- Holds a round circuit board down on its ledge inside a gimbal joint, without rattle.
- The board is 47 mm across and lies in a 47.2 mm bore. A flat cover closes the joint 3.5 mm above the board's top. In one of the three joints a flat rim stands there instead, 44 mm inside and 47.1 mm outside, with a 25 mm wide slot cut across its middle, square to the line from the centre to the board's key.
- Harnesses and a cable spool fill the middle, out to a diameter of 43.4 mm.
- At one point of the rim the board has a key, and an 8 mm wide cable channel leaves there. Keep it open.
- The board weighs about 5 g and must stay seated at 3 g and under constant vibration.
- Depths of housing and cover vary by a tenth or two.
- It must not short the board. 0 to 40 °C.
- Three joints per aircraft, 450 a year.

A stiff ring would either rattle or overload the board as depths vary, so this one is a spring. PA12 is elastic and insulating, and powder printing makes the stepped shape at 450 a year without a mould.

The ring is 46.8 mm outside and 44 mm inside, which keeps it off the harnesses. A 10 mm gap leaves the cable channel open.

Its beam is 1.5 mm thick. Five feet below rest on the board, and four pads above meet the cover between the feet, so closing the joint bends the beam. Feet and pads are 1.2 mm high. The pads keep at least 12.9 mm from the middle line of the slotted rim's 25 mm slot, so all four bear there too.

Free height is 3.9 mm in a 3.5 mm space, a squeeze of 0.4 mm. Taken as simple beams 28 to 36 mm long, the four spans press with about 2 N in all. The board needs 0.005 x 29.4 = 0.15 N. A tenth or two of variation still leaves it pressed.

CAD program (CadQuery, mm):

```python
"""Board retainer. A spring ring with feet on the board and pads under the cover, drawn free."""

import math
import cadquery as cq

HOUSING_LENGTH = 26
BOARD_Z = 21.3
BOARD_THICKNESS = 1.2
BOARD_D = 47
RETAINER_BORE, RETAINER_BEAM, RETAINER_PRELOAD, CHANNEL = 44, 1.5, 0.4, 8
RETAINER_FEET, RETAINER_PADS, RETAINER_PAD_SPAN = (0, 72, 108, 180, 270), (40, 140, 225, 315), 8  # angles


def polar(radius, angle):
    return radius * math.cos(math.radians(angle)), radius * math.sin(math.radians(angle))


def sector(radius, middle, span, z, thickness):
    return (
        cq.Workplane("XY", origin=(0, 0, z))
        .polyline([(0, 0), polar(radius, middle - span / 2), polar(radius, middle + span / 2)])
        .close()
        .extrude(thickness)
    )


height = HOUSING_LENGTH - BOARD_Z - BOARD_THICKNESS + RETAINER_PRELOAD
foot = (height - RETAINER_BEAM) / 2
ring = (
    cq.Workplane("XY")
    .circle(BOARD_D / 2 - 0.1)
    .circle(RETAINER_BORE / 2)
    .extrude(height)
    .cut(cq.Workplane("XY").box(CHANNEL + 2, BOARD_D, height, centered=(True, False, False)))
)
retainer = ring.intersect(cq.Workplane("XY", origin=(0, 0, foot)).circle(BOARD_D).extrude(RETAINER_BEAM))
for z, angles in ((0, RETAINER_FEET), (height - foot, RETAINER_PADS)):
    for angle in angles:
        retainer = retainer.union(ring.intersect(sector(BOARD_D, angle, RETAINER_PAD_SPAN, z, foot)))

result = retainer
```
